- Bottom half of a carving knife's body; carries the drive, board and cord, and stands on the worktop. 100,000 a year.
- Datum: x from the middle, y from the nose, z from the worktop. Body 260 long, 71 wide.
- Upper shell: joint at z 23 at the nose, rising 5.5° rearward.
- Blade tangs: x ±3.5, z 21.6 to 35.5, through the nose.
- Drive frame: four 2.9 screws, x ±13.2, y 17.5 and 59, seat z 24. Its loose-ended 26 mm cross pin lies at y 95, z 52.4.
- Motor: axis z 35; stator Ø54, flats 46 apart, y 131 to 151, on 3 mm rubber; fan y 188.5 to 198.5. 363 N sideways in a fall.
- Board: screws (-15.5, 207.5) and (15.5, 234.5), seat z 30.
- Cord clamp: screws x ±7.5, y 245, z 47.9.
- Cord sleeve: oval neck 8.6 by 6.4, through the tail on the joint, z 48.
- Leads, 1.6 mm thick: one at x -28 and three at x 28 pass the fan, the lowest 4 mm under the joint. The indicator's two run on forward by (27, 148), (27, 134), (25.5, 102) and (22.5, 60).
- Closing screws from below: (±14.5, 33) to z 44; (±26.5, 214) to z 47.
- 48 W of heat; splashes enter at the nose.

Everything arrives from above, so the shell is a tray moulded in flame-retardant ABS, with every boss, rib and hole along one pull. Walls are 2.4 mm, and a lip rises inside the joint.

- Cored bosses stand at each screw position. The closing screws sit in deep wells, so 13 mm screws reach.
- Three ribs stand under the stator's rubber. The middle one presses it by 0.4 mm; the outer two just touch it, as the stator is round, and must end 0.35 mm higher to press as much. Ribs beside its flats stay 0.2 to 0.4 mm clear and catch it in a fall.
- Two ribs end just outside the cross pin and keep it in.
- Seven slots under the drive let air in. A wall with a 32 mm eye leads it to the fan; a second wall shuts off the board. Air leaves by three slots into a 4 mm tunnel in the sole, open to the rear.
- Two drains from the motor's room and one under the board reach that tunnel, so the worktop can't close them. A small roof shields the board from its drain.

CAD program (FreeCAD, mm):

```python
"""Lower shell."""

import math
import FreeCAD as App
import Part
from FreeCAD import Vector

ROWS = [
    (0, 3, 42, 0.95, 15.5, 1.1), (1, 7, 47.5, 1, 14, 1.1), (4, 13, 52.5, 1.05, 12, 1.1),
    (11, 19, 56.5, 1.1, 9.5, 1.1), (22, 23.5, 61, 1.1, 7.5, 1.1), (38, 27, 67.5, 1.1, 6.5, 1.1),
    (55, 28.5, 76, 1.1, 6, 1.08), (72, 30, 91, 1.05, 6, 1.05), (90, 31, 112, 1.02, 6, 1.03),
    (110, 32, 126, 0.97, 6, 1), (135, 33, 131.5, 0.9, 6, 0.98), (165, 34.5, 129.5, 0.83, 6, 0.95),
    (193, 35.5, 123.5, 0.77, 6.5, 0.92), (216, 35, 115.5, 0.73, 8.5, 0.9), (234, 31, 104, 0.7, 13.5, 0.87),
    (247, 23, 89, 0.7, 21, 0.84), (255, 13.5, 75, 0.7, 29, 0.8), (259, 6.5, 63, 0.7, 37, 0.77),
    (260, 3, 57, 0.7, 41, 0.75)]
LENGTH = ROWS[-1][0]
WALL = 2.4
DRAFT, SKIN_DRAFT, DRAIN_DRAFT = 0.6, 1.5, 3  # of hidden features, of the outside, and of the drains, where steel shuts on steel
SEAM_Z, SEAM_ANGLE = 23, 5.5  # joint of the two shells: height at the nose, rise toward the tail
SEAM_GAP, LIP = 0.3, 2
SLOT_W, SLOT_LOW, SLOT_TOP = 3, 21, 40
SILL_END = 5  # the slots' floor is longer than the 3.4 notch in a tang's lower edge, and ends clear of the sliding blade holders, which come forward to y 6.5
FOOT_FRONT, FOOT_REAR, FOOT_W, FOOT_R, FOOT_RAMP = 102, 205, 48, 16, 15
FOOT_BLEND = 3
TUNNEL_FRONT, TUNNEL_W, TUNNEL_H = 187, 28, 4  # lifts the air outlet off the table, and opens it to the rear
VENTS, VENT_W, VENT_PITCH = [(62, 17, 7), (194, 25, 3)], 2.4, 4.4  # middle, length and count; in under the frame, out under the fan
BAFFLE_Y, GUARD_Y, FAN_EYE = 186.5, 201, 32  # the walls ahead of and behind the fan
DRAIN_X, DRAIN_W, DRAIN_H = 19, 4, 5  # two drains pass under the front wall, from the corners of the motor's room
REAR_DRAIN_Y, REAR_DRAIN_L, REAR_DRAIN_TOP = GUARD_Y + 3.3, 5, 13  # one lies behind the rear wall, at the low point of the board's room
NOSE_SCREWS = [(x, 33) for x in (-14.5, 14.5)]
TAIL_SCREWS = [(x, 214) for x in (-26.5, 26.5)]
NOSE_WELL_Z, TAIL_WELL_Z, WELL_D, WELL_FLOOR = 44, 47, 6.2, 2.4
BOSS_D, PILOT_D, CLEAR_D = 6.2, 2.3, 3.2  # for 2.9 tapping screws
LEAD_D, LEAD_X, LEAD_DROP = 1.6, 28, 4  # the leads pass the fan in slots, this far under the seam
LEAD_CLIPS = [(25.5, 102), (22.5, 60)]
TANG_X = 3.5
MODULE = 1
STARTS = 3
TEETH = 24
WORM_D = 9
LEAD_ANGLE = math.degrees(math.asin(STARTS * MODULE / WORM_D))
WHEEL_D = TEETH * MODULE / math.cos(math.radians(LEAD_ANGLE))
MOTOR_Y, MOTOR_Z = 113, 35
WHEEL_SWELL = 0.15  # room for the nylon to grow with damp and heat
WHEEL_Y, WHEEL_Z = 95, MOTOR_Z + (WORM_D + WHEEL_D) / 2 + WHEEL_SWELL
PIN_D, PIN_L = 4, 26  # a light press fit; ribs of the lower shell stop it both ways
FRAME_EAR_Z = 24
FRAME_SCREWS = [(x, y) for y in (17.5, 59) for x in (-13.2, 13.2)]
MOTOR_D = 54
MOTOR_F = 46
MOTOR_STACK = 20
MOTOR_NOSE = 18
PAD_W, PAD_T, PAD_SQUEEZE = 14, 3, 0.4  # rubber under and over the stator
PAD_SEAT = MOTOR_D / 2 + PAD_T - PAD_SQUEEZE
STACK_Y = MOTOR_Y + MOTOR_NOSE + MOTOR_STACK / 2
CRADLE_YS, CRADLE_W, CRADLE_PLAY = (STACK_Y + 7, STACK_Y - 7), 12, 0.4  # ribs beside the stator's flats; their draft closes the play to 0.2
CRADLE_SLOTS = [(27, y) for y in CRADLE_YS]  # hold the indicator's leads
BOARD_Y = 221
BOARD_Z = 30
BOARD_SCREWS = [(-15.5, -13.5), (15.5, 13.5)]
CORD_W, CORD_T = 5.8, 3.6  # flat cord H03VVH2-F 2 x 0.75
CLAMP_Y = 245
CLAMP_Z = 47.9
CLAMP_SCREWS_X = 7.5
CLAMP_GAP = 2.6
SLEEVE_WALL = 1.4


def tan(degrees):
    return math.tan(math.radians(degrees))


def seam(y):
    return SEAM_Z + y * tan(SEAM_ANGLE)


def polygon(points):
    """A closed outline with straight sides."""
    return Part.Wire([Part.makeLine(a, b) for a, b in zip(points, points[1:] + points[:1])])


def across(points):
    """A side view (y, z), extruded across the knife."""
    return Part.Face(polygon([Vector(-90, y, z) for y, z in points])).extrude(Vector(180, 0, 0))


def by_seam(low, high, y0=-40, y1=300):
    """The layer between two heights over the seam."""
    return across([(y0, seam(y0) + low), (y1, seam(y1) + low), (y1, seam(y1) + high), (y0, seam(y0) + high)])


def post(x, y, tip, root, d):
    """A round boss or core pin along z, d across at its tip and drafted toward its root."""
    height = abs(root - tip)
    return Part.makeCone(d / 2, d / 2 + height * tan(DRAFT), height, Vector(x, y, tip), Vector(0, 0, root - tip))


def pilot(x, y, mouth, floor):
    """A cored hole for a tapping screw, at size halfway along the thread."""
    return post(x, y, floor, mouth, PILOT_D - 2 * (abs(floor - mouth) - 5) * tan(DRAFT))


def rib(x, y, tip, root, w, l, draft=DRAFT):
    """A rib or pocket along z, w by l at its tip and drafted toward its root."""
    grow = abs(root - tip) * tan(draft)
    ends = []
    for z, dx, dy in ((tip, w / 2, l / 2), (root, w / 2 + grow, l / 2 + grow)):
        ends.append(polygon([
            Vector(x - dx, y - dy, z), Vector(x + dx, y - dy, z), Vector(x + dx, y + dy, z), Vector(x - dx, y + dy, z)]))
    return Part.makeLoft(ends, True, True)


def hull(side, inset=0):
    """The body above (side 1) or below (-1) the seam, running a little past it; inset moves its skin inward."""
    rows = [(y, half, *(rest[:2] if side > 0 else rest[2:])) for y, half, *rest in ROWS]
    sections = []
    for k, (y, half, tip, full) in enumerate(rows):
        before, after = rows[max(k - 1, 0)], rows[min(k + 1, len(rows) - 1)]
        widens, rises = ((after[i] - before[i]) / (after[0] - before[0]) for i in (1, 2))
        inward = 1 - 2 * y / LENGTH
        y += inset * inward
        half += inset * (inward * widens - math.hypot(1, widens))
        tip += inset * (inward * rises - side * math.hypot(1, rises))
        base = seam(y) - side * (LIP + 1)
        lean = tan(SKIN_DRAFT) * abs(tip - base)
        poles = [(half, 0), (half - lean * full, full), (half * full, 1.6 - full / 2)]
        poles += [(-x, h) for x, h in reversed(poles)]
        points = [Vector(x, y + inward * lean * h, base + (tip - base) * h) for x, h in poles]
        curve = Part.BezierCurve()
        curve.setPoles(points)
        sections.append(Part.Wire([curve.toShape(), Part.makeLine(points[-1], points[0])]))
    return Part.makeLoft(sections, True, False, False, 8)


def foot(inset=0):
    """The foot, which runs into the belly on a ramp."""

    def ramp(y):
        return (FOOT_FRONT - y) * tan(FOOT_RAMP) + inset / math.cos(math.radians(FOOT_RAMP))

    def sole_edge(shape, pick):
        sole = min(shape.Faces, key=lambda face: face.CenterOfMass.z)
        return pick(sole.Edges, key=lambda edge: edge.CenterOfMass.y)

    height, r = 18 - inset, FOOT_R - inset
    flare = height * tan(4)
    x, y = FOOT_W / 2 - FOOT_R, FOOT_REAR - FOOT_R  # centres of the rear corners
    front = polygon([
        Vector(-x - r, 0, inset), Vector(x + r, 0, inset), Vector(x + r + flare, 0, 18), Vector(-x - r - flare, 0, 18)])
    rear = polygon([
        Vector(-x, y, inset), Vector(-x, y + r, inset), Vector(-x, y + r + flare, 18), Vector(-x, y, 18)])
    up = Vector(0, 0, 1)
    right = Part.makeCone(r, r + flare, height, Vector(x, y, inset), up, 90)
    left = Part.makeCone(r, r + flare, height, Vector(-x, y, inset), up, 90).rotated(Vector(-x, y, 0), up, 90)
    body = Part.Face(front).extrude(Vector(0, y, 0))
    body = body.multiFuse([Part.Face(rear).extrude(Vector(2 * x, 0, 0)), right, left]).removeSplitter()
    body = body.cut(across([(-20, -20), (FOOT_FRONT + 20, ramp(FOOT_FRONT + 20)), (-20, ramp(-20))]))
    body = body.makeFillet(15 - inset, [sole_edge(body, min)])
    return body.makeFillet(3 - inset, [sole_edge(body, max)])  # runs on round the sole and up the ramp


def tunnel(front, grow=0):
    return rib(0, FOOT_REAR, TUNNEL_H + grow, -1, TUNNEL_W + 2 * grow, 2 * (FOOT_REAR - front + grow))


TAIL = App.Placement(
    Vector(0, LENGTH + 0.2, seam(LENGTH + 0.2)), App.Rotation(Vector(1, 0, 0), SEAM_ANGLE - 90))  # z runs out along the cord


def cord_hole():
    x, r = (CORD_W - CORD_T) / 2, CORD_T / 2 + SLEEVE_WALL
    a, b, c, d = Vector(-x, -r, -8), Vector(x, -r, -8), Vector(x, r, -8), Vector(-x, r, -8)
    outline = Part.Wire([
        Part.LineSegment(a, b).toShape(),
        Part.Arc(b, Vector(x + r, 0, -8), c).toShape(),
        Part.LineSegment(c, d).toShape(),
        Part.Arc(d, Vector(-x - r, 0, -8), a).toShape(),
    ])
    hole = Part.Face(outline).extrude(Vector(0, 0, 12))
    hole.Placement = TAIL
    return hole


def blade_slots():
    width = SLOT_W + 2 * (SLOT_TOP - SLOT_LOW) * tan(DRAFT)
    return [rib(x, 0, SLOT_LOW, SLOT_TOP, width, 12) for x in (-TANG_X, TANG_X)]


def vents():
    return [rib(0, y + (k - (count - 1) / 2) * VENT_PITCH, 10, 0, length, VENT_W - 0.1) for y, length, count in VENTS for k in range(count)]


def drains():
    """All open into the tunnel, the front two by a gutter across the sole, so that the table can't shut them."""
    arches = [rib(x, BAFFLE_Y, WALL + DRAIN_H, -1, DRAIN_W, 2.2, DRAIN_DRAFT) for x in (-DRAIN_X, DRAIN_X)]
    gutter = rib(0, TUNNEL_FRONT + DRAIN_W / 2, TUNNEL_H, -1, 2 * DRAIN_X + DRAIN_W, DRAIN_W)
    return [*arches, gutter, rib(0, REAR_DRAIN_Y, REAR_DRAIN_TOP, -1, DRAIN_W, REAR_DRAIN_L, DRAIN_DRAFT)]


def screw_wells():
    return [(*p, NOSE_WELL_Z) for p in NOSE_SCREWS] + [(*p, TAIL_WELL_Z) for p in TAIL_SCREWS]


def pad_seat(side, root):
    """Ribs that press a rubber pad on the stator."""
    return [rib(x, STACK_Y, MOTOR_Z + side * PAD_SEAT, root, 1.4, PAD_W) for x in (-4.5, 0, 4.5)]


def cradle(tip, root):
    """Ribs that stand just clear of the stator's flats, and catch the motor when the knife falls on its side."""
    x = MOTOR_F / 2 + CRADLE_PLAY + CRADLE_W / 2
    return [rib(side * x, y, tip, root, CRADLE_W, 1.2) for side in (-1, 1) for y in CRADLE_YS]


def fan_walls(tip, root):
    """The fan draws through the eye of the front wall; the rear wall shuts board and leads away from it."""
    eye = Part.makeCylinder(FAN_EYE / 2, 8, Vector(0, BAFFLE_Y - 4, MOTOR_Z), Vector(0, 1, 0))
    return [rib(0, BAFFLE_Y, tip, root, 80, 1.2).cut(eye), rib(0, GUARD_Y, tip, root, 80, 1.2)]


def lead_slot(x, y, floor):
    return rib(x, y, floor, floor + 10, LEAD_D - 0.15, 5)


slots = CRADLE_SLOTS + LEAD_CLIPS + [(x, y) for x in (-LEAD_X, LEAD_X) for y in (BAFFLE_Y, GUARD_Y)]
walls = [
    *fan_walls(seam(GUARD_Y) + LIP, -1),
    *cradle(seam(STACK_Y) + LIP, 0),
    rib(0, REAR_DRAIN_Y - 0.3, REAR_DRAIN_TOP + 1.6, REAR_DRAIN_TOP, DRAIN_W - 0.2, REAR_DRAIN_L + 0.4),  # roof that shields the board from its drain
    *[rib(x + 3, y, seam(y) - 0.5, 0, 11, 1.2) for x, y in LEAD_CLIPS],
]
partitions = walls[0].multiFuse(walls[1:])
partitions = partitions.cut([lead_slot(x, y, seam(y) - LEAD_DROP - LEAD_D / 2) for x, y in slots])
partitions = partitions.cut([by_seam(LIP - 0.1, 20), rib(0, BAFFLE_Y, MOTOR_Z - 1, 50, FAN_EYE + 0.2, 8)])

bosses = [(*p, FRAME_EAR_Z, 12) for p in FRAME_SCREWS] + [(x, BOARD_Y + y, BOARD_Z, 13) for x, y in BOARD_SCREWS]
bosses += [(x, CLAMP_Y, CLAMP_Z, 20) for x in (-CLAMP_SCREWS_X, CLAMP_SCREWS_X)]
supports = [post(x, y, z, 0, WELL_D + 2.8) for x, y, z in screw_wells()]
supports += [post(x, y, z, 0, BOSS_D) for x, y, z, _ in bosses]
supports.append(rib(0, CLAMP_Y, CLAMP_Z - CLAMP_GAP, 0, 2 * CLAMP_SCREWS_X, 1.4))  # anvil of the cord clamp
for side in (-1, 1):
    supports.append(rib(side * (PIN_L / 2 + 3.5), WHEEL_Y, WHEEL_Z + PIN_D / 2, 0, 6, 1.2))  # keeps the cross pin in
    supports.append(rib(side * TANG_X, SILL_END / 2, SLOT_LOW, 0, SLOT_W - 0.4, SILL_END))
supports += pad_seat(-1, 0)
fittings = supports[0].multiFuse(supports[1:]).cut([pilot(x, y, z, z - deep) for x, y, z, deep in bosses])

shell = hull(-1).cut(by_seam(-SEAM_GAP, 50)).fuse(foot())
# the foot meets the belly along the only inner outline of a face
joint = [edge for face in shell.Faces for wire in face.Wires if not wire.isSame(face.OuterWire) for edge in wire.Edges]
shell = shell.makeFillet(FOOT_BLEND, joint)
shell = shell.fuse(hull(1, WALL / 2 + 0.1).common(by_seam(-1, LIP, 7, LENGTH - 8)))  # lip
shell = shell.cut(hull(-1, WALL).fuse(foot(WALL)).cut(tunnel(TUNNEL_FRONT, WALL)).cut(partitions))
fittings = fittings.common(hull(-1, WALL / 2).fuse(foot(WALL / 2)).fuse(by_seam(1, 50)))
shell = shell.fuse(fittings.Solids)
for x, y, z in screw_wells():
    shell = shell.cut([post(x, y, z - WELL_FLOOR, -1, WELL_D), post(x, y, z - WELL_FLOOR - 1, z + 1, CLEAR_D)])
outlet = tunnel(TUNNEL_FRONT + DRAIN_W / 2)  # starts within the gutter, whose front wall closes both
shell = shell.cut([*vents(), outlet, *drains(), *blade_slots(), cord_hole()])

result = shell.removeSplitter()
Part.show(result)
```
